The rear half of a toy drone's tilting camera pod closes the housing and clamps it on its two pivots; 200,000 are needed a year. Origin: tilt axis at mid-width; the joint face passes through it. Sizes in mm.

- The front half is 24 x 17 at the joint, with flats at x ±10.55. It offers sockets of 1.3, 1.6 deep, at x ±5, 5.6 below the axis, and pilots for 1.4 x 5 screws at x ±5.7, level with it. The screw heads are 2.7 across, and 3.9 of thread should hold.
- The camera's flat flex, 12.5 wide, must get out rearward above the axis and follow the tilt.
- Pegs 3 across stand on fixed brackets, whose faces are at x ±10.75, and enter each side to x ±8.3. They carry O-rings, 3 x 1.2 at x ±10, to be squeezed by 0.3, and end in keys of radius 2.5, 1.4 wide and 1 long, which point straight up.
- The pod turns from level to straight down, and this half stops it there.
- Room: the hull is 9.3 above the axis, and the battery bay 8.9 behind it.

Closing force is needed at the O-rings, so the two screws sit level with the tilt axis, just inboard of the pegs. Their heads are sunk in 2.9 mm wells down to 1.1 from the joint. A 5 mm screw then has 3.9 of thread in the front half, and nothing stands out to catch the hull.

The shell is an ABS moulding that bulges 7.3 mm rearward. Its corners stay within about 8.5 of the axis, inside the 8.9 and 9.3 allowed.

Two pins, 1.2 across and 1.3 long, locate the halves before the screws go in. They lie low, because the flex takes the space above. It leaves through a slot 13.2 wide and 1.2 high, 3.2 above the axis.

Half of each peg's hole is formed here: the ring's seat, the bearing, and a quadrant whose edge meets the key when the camera looks straight down. Everything opens along one direction, so a plain two-part mould makes it.

The model, in CadQuery:

```python
"""Camera pod back."""

import cadquery as cq
from math import radians, tan

WALL = 1.1
DRAFT = 1
PLAY = 0.1
CLEAR = 1.6
POD_FRONT_ROWS = [(0, 24, 17, 8), (2.5, 23.4, 16.5, 7.8), (4.9, 21.8, 15.2, 7.2), (6.8, 19.1, 13.1, 6.2), (8, 16.1, 10.8, 5.1), (8.8, 13, 8.3, 3.9)]
POD_BACK_ROWS = [POD_FRONT_ROWS[0], (2.4, 23.4, 16.3, 7.7), (4.6, 21.8, 14.2, 6.7), (6.3, 19.3, 11.2, 5.2), (7.3, 16.8, 8.4, 3.9)]
FACET_X, FACET_LEAN = 10.55, 7  # the flat on each side of the pod
POD_SCREW_X, POD_SCREW_SEAT, POD_SCREW_ROOM = 5.7, 1.1, 2.9
POD_PIN, POD_PIN_D, POD_PIN_L = (5, -5.6), 1.2, 1.3  # both pins lie under the camera, whose flex leaves its top edge
FLEX_EXIT, FLEX_WAY = 3.2, 13.2  # the slot passes the 12.5 mm end of the 24-way flex
PEG_D = 3
PEG_L = 2.45
BRACKET_X = 10.75
PEG_KEY_W, PEG_KEY_R, PEG_KEY_L = 1.4, 2.5, 1  # the tilt's stop
CORD, SQUEEZE, ORING_X = 1.2, 0.3, 10  # an O-ring 3 x 1.2 on each peg brakes the tilt
FAR = 200  # a cutter's reach


def both(points):
    """Points of the +x half, and their mirror images."""
    return [(side * x, y) for x, y in points for side in (1, -1)]


def place(shape, points):
    """Copies of a shape at points of the joint face."""
    return cq.Workplane("XY").pushPoints(points).eachpoint(lambda loc: shape.moved(loc))


def rib(x0, x1, y0, y1, z0, z1):
    """A block with draft, rooted at z0."""
    lean = abs(z1 - z0) * tan(radians(DRAFT / 2 + 0.1))
    width, height = abs(x1 - x0), abs(y1 - y0)
    return (
        cq.Workplane("XY", origin=((x0 + x1) / 2, (y0 + y1) / 2, z0))
        .rect(width, height)
        .workplane(offset=z1 - z0)
        .rect(width - 2 * lean, height - 2 * lean)
        .loft(ruled=True)
    )


def post(d, z0, z1):
    """A round boss or hole on the z axis, d across at z1 and wider toward its root at z0."""
    length = abs(z1 - z0)
    return cq.Solid.makeCone(
        d / 2 + length * tan(radians(DRAFT)), d / 2, length, cq.Vector(0, 0, z0), cq.Vector(0, 0, z1 - z0)
    )


def turned(points):
    """A polygon of (radius, z), revolved about the z axis."""
    return cq.Workplane("XZ").polyline(points).close().revolve(360, (0, 0, 0), (0, 1, 0))


def pod_body(rows, wall=0):
    """A half of the camera pod along +z, a bulb with a flat on each side; with wall, the room in it."""
    depth, (_, widest, highest, _) = rows[-1][0], rows[0]
    sections = [
        cq.Sketch()
        .rect(width * (1 - 2 * wall / widest), height * (1 - 2 * wall / highest))
        .vertices()
        .fillet(corner * (1 - 2 * wall / highest))
        .moved(cq.Location(cq.Vector(0, 0, along * (1 - wall / depth))))
        for along, width, height, corner in rows
    ]
    bulb = cq.Workplane("XY").placeSketch(*sections).loft()

    slope = tan(radians(FACET_LEAN))
    low, high = -1, depth + 1
    x_low, x_high = FACET_X - wall - low * slope, FACET_X - wall - high * slope
    flats = (
        cq.Workplane("XZ")
        .polyline([(-x_low, low), (x_low, low), (x_high, high), (-x_high, high)])
        .close()
        .extrude(highest, both=True)
    )
    return bulb.intersect(flats)


def peg_holes(rearward):
    """The pegs' holes in a half of the pod: the O-ring's seat, then the bearing with a quadrant for the key. rearward: the sign of z toward the pod's back."""
    inner = cq.Workplane("YZ", origin=(BRACKET_X - PEG_L - 2 * PLAY, 0, 0))
    length = PEG_KEY_L + 4 * PLAY
    quadrant = (
        inner.center(FAR / 2 - PEG_KEY_W / 2, rearward * (FAR / 2 - PEG_KEY_W / 2))
        .rect(FAR, FAR)
        .extrude(length)
    )
    key = inner.circle(PEG_KEY_R + 0.3).extrude(length).intersect(quadrant)
    bearing = inner.circle(PEG_D / 2 + PLAY).extrude(length)
    seat = (
        cq.Workplane("YZ", origin=(ORING_X - 0.6 * CORD, 0, 0))
        .circle(PEG_D / 2 + CORD - SQUEEZE)
        .extrude(2 * CORD)
    )
    return key.union(bearing).union(seat).mirror("YZ", union=True)


def peg_pads(depth):
    """The side walls are thicker round the pegs"""
    return rib(BRACKET_X - PEG_L - PLAY, BRACKET_X, -4, 4, depth, 0).mirror("YZ", union=True)


def make_pod_back():
    """Bulges along +z, which is rearward, from its joint face; +y is up when the camera looks level."""
    depth = POD_BACK_ROWS[-1][0]
    screws, pins = both([(POD_SCREW_X, 0)]), both([POD_PIN])
    room = (
        pod_body(POD_BACK_ROWS, WALL)
        .cut(place(post(POD_SCREW_ROOM + 2.4, depth, 0), screws))
        .cut(place(post(POD_PIN_D + 1.4, depth, 0), pins))
        .cut(peg_pads(depth))
    )
    back = pod_body(POD_BACK_ROWS).cut(room)

    # Two pins locate it, and two sunk screws close it on the O-rings; the flex leaves above them
    pin = turned([(0, 0), (POD_PIN_D / 2, 0), (POD_PIN_D / 2, 0.3 - POD_PIN_L), (POD_PIN_D / 2 - 0.15, -POD_PIN_L), (0, -POD_PIN_L)])
    back = back.union(place(pin.val(), pins))
    back = back.cut(place(cq.Solid.makeCylinder(CLEAR / 2, POD_SCREW_SEAT), screws))
    back = back.cut(place(post(POD_SCREW_ROOM, depth, POD_SCREW_SEAT), screws))
    flex_slot = cq.Workplane("XY", origin=(0, FLEX_EXIT, 1)).box(FLEX_WAY, 1.2, depth, centered=(True, True, False))
    return back.cut(flex_slot).cut(peg_holes(1))


result = make_pod_back()
```
